Under the flow cell of our analyser we need something that catches a leak before it spreads toward the mains supply.

In millimetres, with x from the rear, y from the centreline and z from the bench: the cell's hose joints lie between x 98 and 154, at y −17, z 140. If a hose comes off, each pump stroke spills 2.5 mL. Catch at least 100 mL, so that a whole run may pass unnoticed.

The floor is flat at z 8. On it stand two rubber stops, 10 across and 3 high, centred at x 72 and 194, y −24. The supply's splash wall is at y −58, the bulkhead's foot ends at y 10.5, and the lamp hangs down to z 92.7. The liquid is salt solution with dye or disinfectant. Nothing presses on the part. 400 a year.

A plain open tray is enough, since it carries only liquid. It is vacuum formed from HDPE, which the disinfectant doesn't attack, and trimmed at the rim.

In plan it measures 114 × 62 at the rim, centred between the stops. That covers the joints with more than 20 to spare at each end, and leaves 3 to the splash wall and 3.5 to the bulkhead's foot. With a height of 25 and walls of 1.4 it holds about 148 mL to the brim, or 59 strokes.

The sides lean 3° so that it leaves the tool, and the corners are rounded 12 at the rim, so the sheet doesn't thin too much there. Because of the lean the floor is only 111.4 long. It drops between the stops with 0.3 at each end and needs no fastener.

The part in OpenSCAD (millimetres):

```openscad
// Leak tray. It stands under the flow cell and its joints.
//
// The origin is the middle of its underside, which stands at x 133, y -24, z 8 in the analyser.

$fn = 96;

TRAY_T = 1.4;
TRAY_DRAFT = 3;
TRAY_CORNER = 12;
TRAY_EDGE = 4;
LEAK_TRAY = [114, 62, 25];

eps = 0.01;
ARC_STEPS = 24;

// Half section of one drafted corner, with its bottom edge rounded.
module corner_profile(height, wall, more) {
    inset = wall + (height - wall) * tan(TRAY_DRAFT);
    foot = TRAY_CORNER - inset;
    top = foot + (height + more - wall) * tan(TRAY_DRAFT);
    r = TRAY_EDGE - wall;
    cx = foot + r * tan(TRAY_DRAFT) - r / cos(TRAY_DRAFT);

    polygon(concat(
        [[0, wall]],
        [for (i = [0 : ARC_STEPS])
            let (a = -90 + i * (90 - TRAY_DRAFT) / ARC_STEPS)
            [cx + r * cos(a), wall + r + r * sin(a)]],
        [[top, height + more], [0, height + more]]
    ));
}

// A formed tray as one solid; with a wall, the room inside it. Its sides may run on above the rim.
module tray_body(size, wall = 0, more = 0) {
    hull()
        for (x = [-1, 1], y = [-1, 1])
            translate([x * (size[0] / 2 - TRAY_CORNER), y * (size[1] / 2 - TRAY_CORNER), 0])
                rotate_extrude()
                    corner_profile(size[2], wall, more);
}

difference() {
    tray_body(LEAK_TRAY);
    tray_body(LEAK_TRAY, TRAY_T, eps);
}
```
